- Carries the front right rotor of a folding drone and its wires. 20,000 a year.
- Datum: a point on the hinge axis; x runs outward along the arm. The axis leans 24° from upright, square to x, its top toward +y, the nose.
- Body lugs: faces 12.7 mm below and 6.8 mm above the datum, along the axis.
- Hinge cartridge, from the lower face up: a round journal 9.6 mm across and 2.9 mm high; a sliding cam with two keys, 4.1 mm wide and 9.4 mm over both, up to 6.2 mm, or 7.3 mm halfway through the fold; spring, washer and clip, 7 mm across, up to 16.7 mm; a 3 mm pin right through.
- Open stop: a body face at x = 6.3, square to the arm. It folds 110° rearward.
- Motor: face at x = 96, 3.5 mm below the datum; four M2 threads on a 12 mm circle; rotating bell 27.9 mm across.
- Glued on top: a rim round the motor, and a cover with one 1.7 mm screw at x = 71.5, where it lands 0.6 mm above the datum.
- Pod floor: 20.5 mm below the datum, held from below by two 1.7 mm screws at x = 96, 12.6 mm to each side.
- Load: 3.1 N of lift and 0.05 N·m.
- Inside: three 1.1 mm wires, a radio lead and a foil antenna, laid from above.
- This rotor turns anticlockwise. Fitters must be able to tell that by touch.

Lift puts 3.1 x 96 = 298 N·mm on the hinge, and 298 x cos 24° = 272 N·mm of it tips the knuckle. The journal below and the pin above take that, 16.6 mm apart, so each sees about 16 N. Glass-filled nylon is stiff enough, wears well on steel and lets the antenna work.

Beyond its root the arm is a channel open on top, so the wires drop in and a cover can close it into a box. The root is closed on top and open below, and lets the wires out through its rear flank. The arm narrows from 18.6 to 16.6 mm toward a round pod of 35 mm, whose 1.6 mm deck takes the motor's screws from below.

The hinge leans 24° to the mould's draw, so its bore can't come from the core. A slide from the arm's end forms the cam's keyways and the spring's room. The 9.7 mm mouth, a 7.5 mm bore above it and the 3.1 mm pin hole are then drilled on the true axis. The root ends square at x = 6.3, to land flat on the stop.

Two pips underneath mark the anticlockwise rotor.

The model, in build123d:

```python
"""Front arm right. The brief's datum lies at x = 0, y = 0, z = 41; z points up."""

from functools import cache
from math import atan2, cos, radians, sin, tan
from build123d import *

WALL = 1.1
FRONT = dict(at=(38, -40), heading=-31, fold=110, reach=96, lean=24, knuckle=41, rim=42, root=6.3, seam=(10, 19), top=[(0, 50), (67, 47)], under=[(0, 32), (67, 29.5)])
REAR = dict(at=(51, 54), heading=25, fold=-100, reach=87, lean=0, knuckle=36.9, rim=54, root=0, seam=(14.5, 14.5), top=[(14.5, 43.5), (58, 52.5)], under=[(14.5, 24.5), (58, 34.5)])
ARM_W, NECK_W, NECK, BEVEL, LAND, ARM_FLOOR = 18.6, 16.6, 29, 2, 0.55, 1.15
POD_D, POD_H, POD_BLEND, MOTOR_SUNK = 35, 21.5, 15, 4.5
TONGUE_SCREW = 24.5
FLOOR_SCREW_Y = 12.6
ROOT_RIB, BULKHEAD_T = (1.9, 3.4), 1.3  # y of the rib in the root, beside the wires' way
PIP_D, PIP_PITCH = 1.6, 3  # under blade and arm: one pip for a clockwise rotor, two for an anticlockwise one
STOP_X = 9.5
KNUCKLE_Z = (0.1, 19.3)
KNUCKLE_DROP = 12.7
BARREL_D = 12.4
MOUTH_D, MOUTH_Z, ROOM_D, ROOM_Z, KEYWAY_Z = 9.7, 2.9, 7.5, 17, 7.6  # in the knuckle, whose mouth turns on the journal
PIN_D = 3
CAM_KEY = (9.4, 4.1)
MOTOR_PCD = 12  # four M2
CUT, KEEP = Mode.SUBTRACT, Mode.INTERSECT
HERE = Location()


def pairs(half):
    """The points on both sides of the middle plane; for an outline, its whole."""
    return [*half, *[(-p[0], *p[1:]) for p in reversed(half)]]


def rect(u0, u1, v0, v1, r=0):
    return [(u0, v0, r), (u1, v0, r), (u1, v1, r), (u0, v1, r)]


def polar(r, angle):
    return r * cos(radians(angle)), r * sin(radians(angle))


def along(rows, x):
    """The value at x on the straight lines through rows of (x, value)."""
    a, b = next(((a, b) for a, b in zip(rows, rows[1:]) if x <= b[0]), rows[-2:])
    return a[1] + (b[1] - a[1]) * (x - a[0]) / (b[0] - a[0])


def corners(points):
    """Each corner with the ways to its two neighbours, and its radius."""
    flat = [Vector(p[0], p[1]) for p in points]
    return [(p, (flat[k - 1] - p).normalized(), (flat[(k + 1) % len(flat)] - p).normalized(), (*points[k], 0)[2]) for k, p in enumerate(flat)]


def inset(points, d):
    """The outline moved inward by d."""
    turn = 1 if sum(a[0] * b[1] - b[0] * a[1] for a, b in zip(points, [*points[1:], points[0]])) > 0 else -1
    out = []
    for p, back, on, r in corners(points):
        m, n = Vector(back.Y, -back.X) * turn, Vector(-on.Y, on.X) * turn
        q = p + (m + n) * (d / (1 + m.dot(n)))
        out.append((q.X, q.Y, r and max(r - d * (1 if on.cross(back).Z * turn > 0 else -1), 0.3)))
    return out


def space(u, v, w, axis):
    return Vector({"z": (u, v, w), "y": (u, w, v), "x": (w, u, v)}[axis])


def sketch(points, w, axis="z", at=HERE):
    """An outline of lines and corner arcs, square to an axis at w."""
    marks = []
    for p, back, on, r in corners(points):
        half = radians(back.get_angle(on)) / 2
        marks.append([space(q.X, q.Y, w, axis) for q in ([p + back * (r / tan(half)), p + (back + on).normalized() * (r / sin(half) - r), p + on * (r / tan(half))] if r else [p])])
    edges = []
    for mark, after in zip(marks, [*marks[1:], marks[0]]):
        edges += [Edge.make_three_point_arc(*mark)] if len(mark) == 3 else []
        edges.append(Edge.make_line(mark[-1], after[0]))
    return Face(Wire(edges)).moved(at)


def tiers(*levels, axis="z", at=HERE, mode=Mode.ADD):
    """Straight flanks through outlines, each given as (points, w)."""
    return loft([sketch(points, w, axis, at) for points, w in levels], ruled=True, mode=mode)


def pad(points, w0, w1, draft=0, axis="z", at=HERE, mode=Mode.ADD):
    """An outline extruded from w0 to w1; with draft it narrows on the way."""
    if draft:
        return tiers((points, w0), (inset(points, abs(w1 - w0) * tan(radians(draft))), w1), axis=axis, at=at, mode=mode)
    way = Plane(at).from_local_coords(space(0, 0, w1 - w0, axis)) - at.position
    return extrude(sketch(points, w0, axis, at), amount=abs(w1 - w0), dir=way.normalized(), mode=mode)


def turned(profile, u=0, v=0, axis="z", at=HERE, mode=Mode.ADD):
    """A profile of (radius, w) revolved about the axis through (u, v)."""
    face = Face(Wire.make_polygon([space(u + r, v, w, axis) for r, w in profile]))
    return revolve(face.moved(at), Axis(space(u, v, 0, axis), space(0, 0, 1, axis)).located(at), mode=mode)


def peg(u, v, w0, w1, d, draft=0, axis="z", at=HERE, mode=Mode.ADD):
    """A round boss or hole, d across at w0; with draft it narrows on the way."""
    return turned([(0, w0), (d / 2, w0), (d / 2 - abs(w1 - w0) * tan(radians(draft)), w1), (0, w1)], u, v, axis, at, mode)


def pilot(u, v, w0, w1, screw=2, axis="z"):
    """The blind hole of a thread-forming screw, with its lead-in."""
    r, way = 0.41 * screw, 1 if w1 > w0 else -1
    turned([(0, w0), (r + 0.25, w0), (r + 0.02, w0 + 0.3 * way), (r + 0.02 - 0.01 * abs(w1 - w0), w1), (0, w1)], u, v, axis, mode=CUT)


def knuckle_place(arm, side=1):
    return Pos(0, 0, arm["knuckle"]) * Rot(side * arm["lean"], 0, 0) * Pos(0, 0, -KNUCKLE_DROP)


def pips(count, x, height):
    """Low cones in a row, hanging from a face whose height at x is given."""
    for u in (x + k * PIP_PITCH for k in range(count)):
        peg(u, 0, height(u) + 0.5, height(u) - 0.5, PIP_D + 0.3, 10)


def top_line(arm, drop=0):
    """x, z along the arm's top, over the neck and the pod."""
    rows = [(-12, arm["top"][0][1]), *arm["top"], (arm["reach"] - POD_D / 2, arm["rim"]), (arm["reach"] + 20, arm["rim"])]
    return [(x, z - drop) for x, z in rows]


def under_line(arm, rise=0):
    rows = [(-12, arm["under"][0][1]), *arm["under"], (arm["reach"] - POD_D / 2, arm["rim"] - POD_H), (arm["reach"] + 20, arm["rim"] - POD_H)]
    return [(x, z + rise) for x, z in rows]


def blend(arm):
    """Centre of the arc from the neck's side into the pod."""
    y = NECK_W / 2 + POD_BLEND
    return arm["reach"] - ((POD_D / 2 + POD_BLEND) ** 2 - y * y) ** 0.5, y


def half_width(arm, x):
    cx, cy = blend(arm)
    return cy - (POD_BLEND**2 - (x - cx) ** 2) ** 0.5 if x > cx else along([(0, ARM_W / 2), (cx, NECK_W / 2)], x)


def arm_outline(arm, z, d):
    """The plan of knuckle, beam, neck and pod, d inside the skin."""
    (cx, cy), reach, r, w = blend(arm), arm["reach"], POD_D / 2 - d, ARM_W / 2 - d
    turn = atan2(reach - cx, cy)
    arc = lambda a, s: (cx + (POD_BLEND + d) * sin(a), s * (cy - (POD_BLEND + d) * cos(a)), z)
    return Face(Wire([
        Edge.make_line((0, -w, z), arc(0, -1)), Edge.make_three_point_arc(arc(0, -1), arc(turn / 2, -1), arc(turn, -1)),
        Edge.make_three_point_arc(arc(turn, -1), (reach + r, 0, z), arc(turn, 1)),
        Edge.make_three_point_arc(arc(turn, 1), arc(turn / 2, 1), arc(0, 1)), Edge.make_line(arc(0, 1), (0, w, z)),
        Edge.make_three_point_arc((0, w, z), (-w, 0, z), (0, -w, z))]))


def arm_flanks(arm, wall, z0=15, z1=60, mode=Mode.ADD, draft=1):
    """The upright faces all round; they narrow downward."""
    return loft([arm_outline(arm, z, wall + (arm["rim"] - BEVEL - z) * tan(radians(draft))) for z in (z0, z1)], ruled=True, mode=mode)


def bevelled_top(arm, xs, ruled=True, mode=Mode.ADD):
    """The strip that lies on the beam, with a bevel on each side."""
    rows = [(x, half_width(arm, x), along(top_line(arm), x)) for x in xs]
    return loft([sketch(pairs([(w, z - BEVEL), (w, z - BEVEL + LAND), (w - BEVEL + 0.3, z)]), x, "x") for x, w, z in rows], ruled=ruled, mode=mode)


def beyond_seam(arm, gap):
    """The plan of all that lies outboard of the seam between root and cover."""
    x = lambda y: along([(-ARM_W / 2, arm["seam"][0]), (ARM_W / 2, arm["seam"][1])], y) + gap
    return [(x(-25), -25), (130, -25), (130, 25), (x(25), 25)]


def root_end(arm):
    return arm["seam"][1] + 1.2


@cache
def arm_channel(front):
    """The room for the wires under the cover."""
    arm = FRONT if front else REAR
    with BuildPart() as room:
        arm_flanks(arm, WALL)
        pad([*under_line(arm, ARM_FLOOR), (130, 62), (-12, 62)], -25, 25, axis="y", mode=KEEP)
        pad(rect(root_end(arm) - 0.5, arm["reach"] - 13, -25, 25), 60, 15, 0.6, mode=KEEP)
        peg(arm["reach"], 0, 15, 61, POD_D - 0.3, 0.7, mode=CUT)
    return room.part


def root_hollow(arm):
    """The root is closed on top and open below. A rib parts it: one pocket ends at a bulkhead, the other leads the wires into the beam."""
    start, end = arm["root"] + 1.5 if arm["lean"] else -20, root_end(arm)
    with BuildPart() as room:
        arm_flanks(arm, 1.5 if arm["lean"] else 1.75, draft=-0.7)
        pad(rect(start, end + 0.8, -25, 25), 15, 60, 0.6, mode=KEEP)
        pad([*top_line(arm, BEVEL), (130, 62), (-12, 62)], -25, 25, axis="y", mode=CUT)
        (y0, y1), x = ROOT_RIB, start - 1 if arm["lean"] else STOP_X
        pad([(x, y0), (end - BULKHEAD_T - 0.45, y0), (end - BULKHEAD_T - 0.45, -25), (end + 5, -25), (end + 5, y1), (x, y1)], 50, 15, 0.52, mode=CUT)
        if not arm["lean"]:
            pad(rect(STOP_X - 0.85, STOP_X + 0.85, -25, 25), 42, 15, 0.55, mode=CUT)  # this wall bears on the stops
    return room.part


def wire_window(mode=Mode.ADD):
    """Through the rear arm's cross wall, wide enough for the motor's plug; it opens upward under the lug."""
    return pad(rect(STOP_X - 1.5, STOP_X + 1.5, 3.4, 6.7), 44, 28.8, 0.55, mode=mode)


@cache
def plain_arm(front, drilled):
    arm = FRONT if front else REAR
    reach, edge, deck, knuckle = arm["reach"], arm["rim"] - BEVEL, arm["rim"] - MOTOR_SUNK, knuckle_place(arm)
    with BuildPart() as part:
        arm_flanks(arm, 0)
        pad([*under_line(arm), *reversed(top_line(arm, BEVEL))], -25, 25, axis="y", mode=KEEP)
        if arm["lean"]:
            add(bevelled_top(arm, (0, root_end(arm) + 5), mode=Mode.PRIVATE) - pad(beyond_seam(arm, 0), 15, 60, mode=Mode.PRIVATE))
            pad(rect(-20, arm["root"], -25, 25), 15, 60, mode=CUT)
        else:
            top = arm["top"][0][1]
            add(loft([arm_outline(arm, top - BEVEL, 0.15), arm_outline(arm, top, 1.6)], ruled=True, mode=Mode.PRIVATE) - pad(beyond_seam(arm, 0), 15, 60, mode=Mode.PRIVATE))
        add(root_hollow(arm), mode=CUT)
        add(arm_channel(arm is FRONT), mode=CUT)
        # knuckle: barrel, mouth, the cam's keyways and the spring's room
        r, (z0, z1), key = BARREL_D / 2, KNUCKLE_Z, CAM_KEY[1] / 2 + 0.03
        if arm["lean"]:
            x, w = arm["root"], ROOM_D / 2 + 0.15
            pad([(-r, -r, r - 0.4), (x, -r - 0.25), (x, r + 0.25), (-r, r, r - 0.4)], z0, z1, at=knuckle)
            pad(pairs([(key + 0.1, MOUTH_Z - 0.1), (key + 0.1, KEYWAY_Z), (w, KEYWAY_Z), (w, ROOM_Z + 0.1)]), -r - 0.3, MOUTH_D / 2 + 0.05, 0.52, axis="x", at=knuckle, mode=CUT)  # the room opens to the side
            for d, z in ((MOUTH_D, MOUTH_Z), (ROOM_D, KEYWAY_Z + 0.5)) if drilled else ():
                turned([(0, z0), (d / 2, z0), (d / 2, z), (0, z + 0.3 * d)], at=knuckle, mode=CUT)
            x = arm["root"] + 1.6
            pad([(x, 15), (x + 7.6, 15), (x + 7, 43, 3.3), (x + 0.3, 43, 3.3)], ROOT_RIB[1] + 1, 12, axis="y", mode=CUT)  # way of the wires
        else:
            peg(0, 0, z1 - 0.5, z0, BARREL_D + 0.3, 0.7, at=knuckle)
            pad(rect(r - 0.6, STOP_X, -0.65, 0.65), arm["top"][0][1] - BEVEL + 0.2, arm["under"][0][1] + 1.5, 0.55)
            pad([(-1.1, 6.7), (-1.8, 11), (-12, 11), (-12, -0.6), (-6.9, -0.4), (-5.4, 4.6)], 20, 34, 0.6, mode=CUT)  # way of the wires
            wire_window(CUT)
            turned([(0, z0), (MOUTH_D / 2 + 0.3, z0), (MOUTH_D / 2 + 0.04, z0 + 0.25), (MOUTH_D / 2, MOUTH_Z), (ROOM_D / 2 + 0.08, MOUTH_Z + 0.6), (ROOM_D / 2 - 0.1, ROOM_Z), (0, ROOM_Z)], at=knuckle, mode=CUT)
            add(pad(rect(-r, r, -key - 0.04, key + 0.04), MOUTH_Z, KEYWAY_Z, 0.52, at=knuckle, mode=Mode.PRIVATE) & peg(0, 0, MOUTH_Z, KEYWAY_Z, MOUTH_D, 0.52, at=knuckle, mode=Mode.PRIVATE), mode=CUT)
        if drilled:
            peg(0, 0, ROOM_Z - 1, z1 + 0.1, PIN_D + 0.1, at=knuckle, mode=CUT)
        # pod: the motor's deck, and the hollow under it
        peg(reach, 0, edge + 1, deck, POD_D - 4, 1, mode=CUT)
        pad(rect(reach - 20, reach - 14, -3, 3), deck, edge + 4, mode=CUT)
        peg(reach, 0, arm["rim"] - POD_H, deck - 1.6, POD_D - 2.45, 0.7, mode=CUT)
        peg(reach, 0, deck - 2, deck + 1, 6, mode=CUT)
        for a in range(45, 360, 90):
            x, y = polar(MOTOR_PCD / 2, a)
            peg(reach + x, y, deck - 2, deck + 1, 2.2, mode=CUT)
        for side in (1, -1):
            peg(reach, side * FLOOR_SCREW_Y, deck - 1, arm["rim"] - POD_H, 3.9, 0.55)
            pad(rect(reach - 0.6, reach + 0.6, side * FLOOR_SCREW_Y, side * 16.6), deck - 1, arm["rim"] - POD_H + 1.2, 0.55)
            pilot(reach, side * FLOOR_SCREW_Y, arm["rim"] - POD_H, arm["rim"] - POD_H + 8, 1.7)
        for x in (reach - NECK,) if arm["lean"] else (reach - NECK, arm["seam"][0]):  # seams of the neck and the root
            add(pad(rect(x - 0.2, x + 0.2, -12, 12), 15, along(top_line(arm, BEVEL), x) + 0.1, mode=Mode.PRIVATE) - arm_flanks(arm, 0.12, mode=Mode.PRIVATE), mode=CUT)
        # post for the cover's tongue
        x, over_floor = reach - TONGUE_SCREW, pad([*under_line(arm, 0.7), (130, 62), (-12, 62)], -25, 25, axis="y", mode=Mode.PRIVATE)
        add(peg(x, 0, 20, tongue_seat(arm) - 1, 4.2, 0.55, mode=Mode.PRIVATE) & over_floor)
        pilot(x, 0, tongue_seat(arm) - 1, tongue_seat(arm) - 8, 1.7)
    return part.part


def tongue_seat(arm):
    """Height of the head's seat in the cover's tongue."""
    return along(top_line(arm), arm["reach"] - TONGUE_SCREW) - 2.4


def make_arm(arm, count, drilled=True):
    """A left arm with so many pips."""
    with BuildPart() as marked:
        add(plain_arm(arm is FRONT, drilled))
        pips(count, arm["reach"] - NECK - 8, lambda x: along(under_line(arm), x))
    return marked.part


result = mirror(make_arm(FRONT, 2), Plane.XZ)
```
